Please design the seal between a cast connector box and its flat lid. The robot has two such boxes at its foot, so we use 1,600 seals a year. From the box's centre, the rim is 174 mm square outside and 158 mm square inside. At 75 mm each way, in the corners, bosses of 19 mm diameter carry M6 screws. Round each screw lies a steel washer, 12 mm across and 1.6 mm thick, on which the lid comes to rest. The lid is 172 mm square, of 3.04 mm aluminium sheet. Water jets must stay out at 10 to 55 °C, and the lid is opened now and then for service. There is no oil in the box.

The washers fix the gap at 1.6 mm. Beside them, a 3 mm sheet is then squeezed by 1.4 mm, just under half its thickness, however hard the screws are pulled. I use soft closed-cell sponge of EPDM, which stands water and warmth well. Its weakness is oil, and there is none here.

The frame is 172 mm square outside, flush with the lid, and its sides are 7 mm wide on the 8 mm rim. At the corners it widens to 21 mm squares that cover the bosses. Each has a 12 mm hole that fits round the washer, with 4 mm of rubber left towards the box's inside and 5 mm towards the outside. So the seal runs past the screws on both sides.

The outline is flat, with rounded inner corners, and one die cuts it in a stroke. The screws are 150 mm apart, and between them the gasket must not lift the lid so far that it loses its squeeze. A 2 mm sheet of solid EPDM of 60 Shore A, with a modulus of about 4 MPa, takes 0.8 MPa to squeeze by a fifth, or 5.6 N per mm of side. Two sides at that load would bow the lid by 5 x 11.2 x 150^4 / (384 x 70,000 x 403) = 2.6 mm, so it would lift until hardly any of the 0.4 mm was left at mid-side. That is why the sheet is soft sponge, 3 mm thick. Squeezed to 1.6 mm, it presses with about 0.15 MPa, which bows the lid by 0.5 mm and leaves 0.9 mm of squeeze at mid-side. This squeeze still has to be proved in a water test.

The part in build123d (millimetres):

```python
"""Lid gasket."""

import math
from typing import NamedTuple
from build123d import *

PITCH = {3: 0.5, 4: 0.7, 5: 0.8, 6: 1, 8: 1.25, 10: 1.5, 12: 1.75, 16: 2, 20: 2.5, 24: 3}
CLEARANCE = {3: 3.4, 4: 4.5, 5: 5.5, 6: 6.6, 8: 9, 10: 11, 12: 13.5, 16: 17.5, 20: 22, 24: 25}
COUNTERBORE = {5: 11, 6: 12, 8: 15, 10: 18, 12: 20, 16: 26, 20: 34}
DRILL_POINT = 0.3  # of the diameter


def top(z, x=0, y=0):
    return Plane((x, y, z), (1, 0, 0), (0, 0, 1))


def flipped(plane):
    return Plane(plane.origin, plane.x_dir, -plane.z_dir)


def corners(a, b, x=0, y=0):
    return [(x + i * a / 2, y + j * b / 2) for i, j in ((-1, -1), (1, -1), (1, 1), (-1, 1))]


def outline(points, plane=Plane.XY):
    """A closed sketch through the points; a third number rounds that corner."""
    ends = []
    for a, b, c in zip(points[-1:] + points[:-1], points, points[1:] + points[:1]):
        p, radius = Vector(b[:2]), b[2] if len(b) > 2 else 0
        u, v = (Vector(a[:2]) - p).normalized(), (Vector(c[:2]) - p).normalized()
        half = math.radians(u.get_angle(v)) / 2
        back = radius / math.tan(half)
        ends.append((p + u * back, p + (u + v).normalized() * radius * (1 / math.sin(half) - 1) if radius else None, p + v * back))
    edges = []
    for (start, middle, end), following in zip(ends, ends[1:] + ends[:1]):
        if middle is not None:
            edges.append(Edge.make_three_point_arc(start, middle, end))
        if (following[0] - end).length > 1e-6:
            edges.append(Edge.make_line(end, following[0]))
    face = Face(Wire(edges))
    return plane.from_local_coords(face if face.normal_at().Z > 0 else -face)


def profile(points, plane=Plane.XY):
    """Half a section, as (radius, height) about the plane's normal."""
    return outline(points, Plane(plane.origin, plane.x_dir, -plane.y_dir))


def disc(d, plane=Plane.XY, at=(0, 0)):
    return plane.from_local_coords(Face(Wire.make_circle(d / 2, top(0, *at))))


def rounded_box(a, b, radius, plane=Plane.XY, at=(0, 0)):
    return outline([(*p, radius) for p in corners(a, b, *at)], plane)


class Holes(NamedTuple):
    """kind: through, tap (blind), tap through, ream (blind), ream through, or flat (a counterbore or spot face)."""
    name: str
    plane: Plane
    spots: list
    d: float
    depth: float
    kind: str = "through"
    above: float = 0.5

    @property
    def drill(self):
        return round(self.d - PITCH[self.d] + 0.01, 1) if "tap" in self.kind else self.d - (0.5 if self.d > 13 else 0.2) if "ream" in self.kind else self.d

    @property
    def drilled(self):
        return self.depth + {"tap": 2 * PITCH.get(self.d, 0), "ream": 1}.get(self.kind, 0)

    def solids(self):
        r, core = self.d / 2, self.drill / 2
        floor = [(core, -self.depth), (core, -self.drilled), (0, -self.drilled - DRILL_POINT * self.drill)] if self.kind in ("tap", "ream") else [(0, -self.depth)]
        hole = Solid.revolve(profile([(0, self.above), (r, self.above), (r, -self.depth), *floor]), 360, Axis.Z)
        return [hole.moved(self.plane.location * Pos(*spot)) for spot in self.spots]

    def from_behind(self, thickness):
        return self._replace(plane=flipped(self.plane.offset(-thickness)), spots=[(x, -y) for x, y in self.spots])


class Bolts(NamedTuple):
    """Screws into the tapped face; their heads bear at grip above it."""
    face: Plane
    spots: list
    size: int
    length: int
    grip: float

    def tapped(self, name, through=0):
        return Holes(name, self.face, self.spots, self.size, through or math.ceil(self.length - self.grip + max(2, 1.5 * PITCH[self.size])), "tap through" if through else "tap")

    def clear(self, name, above=0.5):
        return Holes(name, self.face.offset(self.grip), self.spots, CLEARANCE[self.size], self.grip + 0.5, above=above)

    def sunk(self, name, depth):
        return Holes(name, self.face.offset(self.grip), self.spots, COUNTERBORE[self.size], 0, "flat", depth)

    @property
    def places(self):
        return [self.face.location * Pos(x, y, self.grip) for x, y in self.spots]


BOX_SIDE = 170
BOX_DEPTH = 70
COVER_PLATE = 3.04
GASKET_T, WASHER = 3, (6.4, 12, 1.6)  # soft closed-cell EPDM sponge; a washer round each screw stops its squeeze at just under half
LID_BOLTS = Bolts(top(BOX_DEPTH), corners(BOX_SIDE - 20, BOX_SIDE - 20), 6, 16, WASHER[2] + COVER_PLATE)


def plate(shape, thickness, *holes):
    """A flat plate with holes, each given as (diameter, places)."""
    with BuildPart() as part:
        extrude(shape, thickness)
        extrude([disc(d, at=spot) for d, spots in holes for spot in spots], thickness, mode=Mode.SUBTRACT)
    return part.part


GASKET_WINDOW = [(*tuple(Vector(x, y).rotate(Axis.Z, 90 * k))[:2], r) for k in range(4) for x, y, r in ((79, 65, 3), (65, 65, 6), (65, 79, 3))]

with BuildPart() as part:
    add(plate(rounded_box(BOX_SIDE + 2, BOX_SIDE + 2, 8), GASKET_T, (WASHER[1], LID_BOLTS.spots)))
    extrude(outline(GASKET_WINDOW), GASKET_T, mode=Mode.SUBTRACT)

result = part.part
```
